- Carries the undriven side of a robot's tilting wrist; a reducer carries the other side. A fast cross shaft runs through its middle.
- Datum: the wrist's centre; z runs outward along the tilt axis.
- Wrist body: side face at z = 34, with a 30 mm bore.
- Six M4 × 70 screws, on radius 19 at ±64°, ±110° and ±156°, pass through this part and the wrist body into the reducer. Their heads must not stand out.
- Fork: ball bearing 50 × 65 × 7 mm from z = 41, and a 55 × 63 × 5 mm lip seal inside it.
- Cross shaft: 5,800 rpm, on 15 × 24 × 5 mm bearings at z = 20 to 25 and 42.5 to 47.5, with a 15 × 21 × 3 mm lip seal beside the outer one.
- Radial load up to 1 kN: 74 N m of forearm roll over a 75 mm span.
- 400 a year.

A seal's lip rubs on this part and six screw heads press on it close to its edge. Both speak for steel, so it is turned from C45, and the seal land and bearing journal are ground. Before that, the seal land must be induction-hardened to at least 45 HRC: the lip would wear a groove into soft C45.

Outside it has three steps. A 29.96 mm pilot centres it in the wrist body. A 55 mm land, from z = 34 to 41, seats on the body's face and carries the lip seal. A journal of 50.01 mm holds the bearing's inner ring firmly.

The screw heads sink into 8 mm counterbores, 4.5 mm deep. On radius 19 these leave 2 mm to the journal's surface and 3 mm to the shaft bearing's seat, which aluminium would bear less well.

Inside are two 24.02 mm seats with a 21 mm bore between them for the shaft's seal. The bearing in the inner seat locates the shaft; the outer seat is 0.3 mm longer than its bearing, so that ring can float.

CAD program (FreeCAD, mm):

```python
"""Trunnion."""

import math
import FreeCAD as App
import Part
from FreeCAD import Vector

LEAD_IN = 0.5
SEAT = 0.01  # a journal is this much over its bearing's bore
SLIP = 0.04  # a spigot is this much under its bore
TIGHT = 0.01  # a seat is this much under an outer ring that turns under its load
EASY, RING_FLOAT = 0.02, 0.3  # play of a bearing's other ring, which is bonded if it locates the shaft; its room along the shaft if it floats
CLEAR = {3: 3.4, 4: 4.5, 5: 5.5, 6: 6.6, 8: 9.0, 10: 11.0, 16: 18.0}
BEARINGS = {"688": (8, 16, 5), "6802": (15, 24, 5), "6805": (25, 37, 7), "6004": (20, 42, 12), "6810": (50, 65, 7)}
BEND_REDUCER_OUT_PCD = 38
CARTRIDGE_OUT = 47.5
NOSE_IN = 20
SHAFT_SEAL = (15, 21, 3)
TRUNNION_SEAL = (55, 63, 5)
TRUNNION_SEAT = 41
WRIST_HALF = 34
TRUNNION_PILOT = 30
Z = Vector(0, 0, 1)


def polar(r, angle, centre=(0, 0)):
    return centre[0] + r * math.cos(math.radians(angle)), centre[1] + r * math.sin(math.radians(angle))


def at_z(z, points=((0, 0),)):
    return [Vector(x, y, z) for x, y in points]


def chamfered(profile):
    """A turned profile (diameter, z) or (diameter, z, chamfer) as corners in the XZ plane."""
    points, corners = [Vector(p[0] / 2, 0, p[1]) for p in profile], []
    for k, p in enumerate(points):
        ends = (points[k - 1], points[(k + 1) % len(points)])
        corners += [p + (q - p).normalize() * profile[k][2] for q in ends] if len(profile[k]) > 2 else [p]
    return corners


def turned(profile):
    corners = chamfered(profile)
    face = Part.Face(Part.makePolygon(corners + corners[:1]))
    return face.revolve(Vector(0, 0, 0), Z, 360)


def seat_of(bearing):
    """The bore for a bearing's outer ring: tight for the 6004, whose outer ring turns under its load, easy for the others."""
    return BEARINGS[bearing][1] + (-TIGHT if bearing == "6004" else EASY)


BEND_OUTPUT_HOLES = [polar(BEND_REDUCER_OUT_PCD / 2, sign * a) for a in (64, 110, 156) for sign in (-1, 1)]
BEARING_W = BEARINGS["6802"][2]


def bearing_seats(start):
    """The inner bearing, from z = start, locates the shaft, the outer one floats; between them lies the bore of the lip seal."""
    seat, seal, floor = seat_of("6802"), SHAFT_SEAL[1], CARTRIDGE_OUT - BEARING_W - RING_FLOAT
    return [(seat, CARTRIDGE_OUT, 0.3), (seat, floor), (seal, floor, 0.2), (seal, start + BEARING_W), (seat, start + BEARING_W), (seat, start, 0.3)]


TRUNNION = [(TRUNNION_PILOT - SLIP, NOSE_IN, LEAD_IN), (TRUNNION_PILOT - SLIP, WRIST_HALF), (TRUNNION_SEAL[0], WRIST_HALF, 1), (TRUNNION_SEAL[0], TRUNNION_SEAT), (50 + SEAT, TRUNNION_SEAT),
            (50 + SEAT, CARTRIDGE_OUT, LEAD_IN), *bearing_seats(NOSE_IN)]
TRUNNION_HEADS = CARTRIDGE_OUT - 4.5
TRUNNION_CUTS = [Part.makeCylinder(CLEAR[4] / 2, CARTRIDGE_OUT - WRIST_HALF, p, Z) for p in at_z(WRIST_HALF, BEND_OUTPUT_HOLES)]  # through
TRUNNION_CUTS += [Part.makeCylinder(8 / 2, 4.5, p, Z) for p in at_z(TRUNNION_HEADS, BEND_OUTPUT_HOLES)]  # counterbore

piece = turned(TRUNNION)
for tool in TRUNNION_CUTS:
    piece = piece.cut(tool)

result = piece.removeSplitter()
Part.show(result)
```
